- Body of the hollow drive that works a running robot's hip pitch and knee. It holds motor and gear in line and sheds the motor's heat.
- Datum: the mounting face, against a 5.5 mm bracket with eight M4 screws on a 78 mm circle, the first at 22.5°. Depths run back from it.
- Output bearing: 65 outside, 10 wide, standing 1.5 proud; a 0.2 shim lies behind it.
- Ring gear: 65 outside, from 8.7 to 13.3, then a 63 mm nose to 19.5. Its rim can be drilled. It reacts 126 N m at peak.
- Stator: 85 outside, from 21 to 34, with 5.5 mm of winding beyond each end.
- End shield: 88 outside, from 40.5 to 44.5, with three radial M2 threads at 42.5 deep, at 9.8°, 129.8° and 229.8°. A 1.6 mm circuit board lies on it.
- Runs at up to 65 °C.
- The drive must enter a 93 mm bore.
- 200 a year.

Everything here shares one axis, so I turn it from 7075 bar, which also conducts the heat out. The outside is 92 mm and the length 46.1, flush with the board.

Bearing and gear share one bore of 64.96, a 0.04 shrink fit. Aluminium outgrows steel by about 65 × 11e-6 × 45 = 0.032 mm at 65 °C, so the fit still grips. I don't trust it with the torque, though. Eight radial holes of 2.98 take 3 mm dowels into the gear's rim: 126 N m at 32.5 mm radius is 0.48 kN each. They lie between the eight M4 threads, which are 10 deep in a 13.5 mm thick front ring.

A 1.2 mm web stops the gear and lets its nose through a 64 mm hole. The stator is bonded into 85.04, under a 3.5 mm wall, against a shoulder at 21. The shield's three countersunk holes are unevenly spaced, so it goes in one way only.

The part in FreeCAD (millimetres):

```python
"""Large housing."""

import math

import FreeCAD as App
import Part
from FreeCAD import Vector

PRESS = 0.02  # interference on a diameter
SHIM = 0.2  # behind the output bearing's outer ring; it is chosen for the measured stack and bracket, so that the bracket bears on that ring by 0.04, within 0.01, before it lands on the housing
SLIP = 0.04  # play on a diameter, also the gap for retaining compound
LEAD_IN = 0.4
PITCH = {2: 0.4, 2.5: 0.45, 3: 0.5, 4: 0.7, 5: 0.8, 6: 1}
CLEARANCE = {2: 2.4, 2.5: 2.9, 3: 3.4, 4: 4.5, 5: 5.5}
SUNK_HEAD = 2.24  # ISO 10642 head, in diameters

PILOT = 1.5  # the output bearing stands proud and centres the module in its bracket
SHIELD = 4
SHIELD_SCREW_ASIDE, SHIELD_SINK = 4, 0.1
BOARD = 1.6
GEAR_DOWEL = 3
GEAR_DOWEL_HOLE = GEAR_DOWEL - PRESS

# z = 0 is the mounting face and +z the output
d = 92
motor = (85, 13, 5.5, 63, 51, 2.2)  # stator diameter, stack, end winding, stator bore, rotor bore, bare rim
stack_top = -21
bearing = (40, 65, 10, 52)  # crossed rollers: bore, outside, width, rollers' circle
gear_step = -13.3  # where the ring gear steps down into the end winding
mounting = (4, 78, 8, 12)  # thread, circle, count, screw length
gear_dowels = (8, 16)
shield = 88  # its seat in the housing
board_screws = (15, 135, 235)  # unevenly spaced, as are the shield's screws beside them: both go on one way only
gear = (36, 0.5, 51, 65)  # cycloidal: pins in the ring gear, eccentricity, pins' circle, outside

bearing_back = PILOT - bearing[2]
gear_front = bearing_back - SHIM
stack_end = stack_top - motor[1]
shield_front = stack_end - motor[2] - 1
shield_back = shield_front - SHIELD
board_top = shield_back - BOARD
screw_aside = math.degrees(2 * SHIELD_SCREW_ASIDE / shield)
shrink = 0.04

X, Y, Z = Vector(1, 0, 0), Vector(0, 1, 0), Vector(0, 0, 1)


def turned(profile):
    """Revolves a profile of (radius, z) about z."""
    points = [Vector(r, 0, z) for r, z in profile]
    face = Part.Face(Part.makePolygon(points + points[:1]))
    return face.revolve(Vector(0, 0, 0), Z, 360)


def holes(places, *steps):
    """Stepped holes, each step a (diameter, depth) from the mouth inward."""
    profile = [(0, -steps[0][1])] + [(width / 2, -depth) for width, depth in steps]
    if steps[-1][0]:
        profile.append((0, -steps[-1][1]))
    form = turned(profile)
    return [form.transformed(place.toMatrix()) for place in places]


def tapped_holes(places, thread, depth):
    core, drilled = thread - PITCH[thread], depth + 3 * PITCH[thread]
    tip = drilled + core / 2 * math.tan(math.radians(20))
    return holes(places, (thread, 0), (thread, depth), (core, depth), (core, drilled), (0, tip))


def round_places(radius, angles, z=0, tilt=0):
    """Places around z; a tilt of 90 turns their z radially outward."""
    place = App.Placement(Vector(radius, 0, z), App.Rotation(Y, tilt))
    return [App.Placement(Vector(0, 0, 0), App.Rotation(Z, angle)) * place for angle in angles]


def mounting_places():
    _, circle, count, _ = mounting
    return round_places(circle / 2, [(k + 0.5) * 360 / count for k in range(count)])


def housing_profile():
    out, front, stator, c = d / 2, (gear[3] - shrink) / 2, (motor[0] + SLIP) / 2, LEAD_IN
    web, chamber, seat, back = motor[3] / 2 + 0.5, motor[0] / 2 - 0.8, shield / 2, board_top
    return [
        (front + c, 0), (out - c, 0), (out, -c),
        (out, back + c), (out - c, back), (seat + c, back), (seat, back + c),
        (seat, shield_front), (stator + c, shield_front), (stator, shield_front + c),
        (stator, stack_top), (chamber, stack_top),
        (chamber, gear_step - 1.2), (web, gear_step - 1.2),
        (web, gear_step), (front, gear_step), (front, -c),
    ]


def gear_dowel_places():
    """Radial, between the mounting screws. The holes are reamed on into the ring gear once it is shrunk in, so that the dowels have no lash."""
    count = gear_dowels[0]
    return round_places(d / 2, [k * 360 / count for k in range(count)], (gear_front + gear_step) / 2, 90)


def shield_screw_places(radius):
    """Radial, each beside one of the board's screws."""
    return round_places(radius, [angle - screw_aside for angle in board_screws], shield_back + SHIELD / 2, 90)


piece = turned(housing_profile())
cuts = tapped_holes(mounting_places(), mounting[0], 10)

# the radial holes start 1 mm outside the round wall
cuts += holes(gear_dowel_places(), (GEAR_DOWEL_HOLE, -1), (GEAR_DOWEL_HOLE, (d - gear[3]) / 2 + 1))
head = 2 * SUNK_HEAD + 2 * SHIELD_SINK
cuts += holes(shield_screw_places(d / 2), (head + 2, -1), (CLEARANCE[2], (head - CLEARANCE[2]) / 2), (CLEARANCE[2], 3))

result = piece.cut(cuts)
Part.show(result)
```
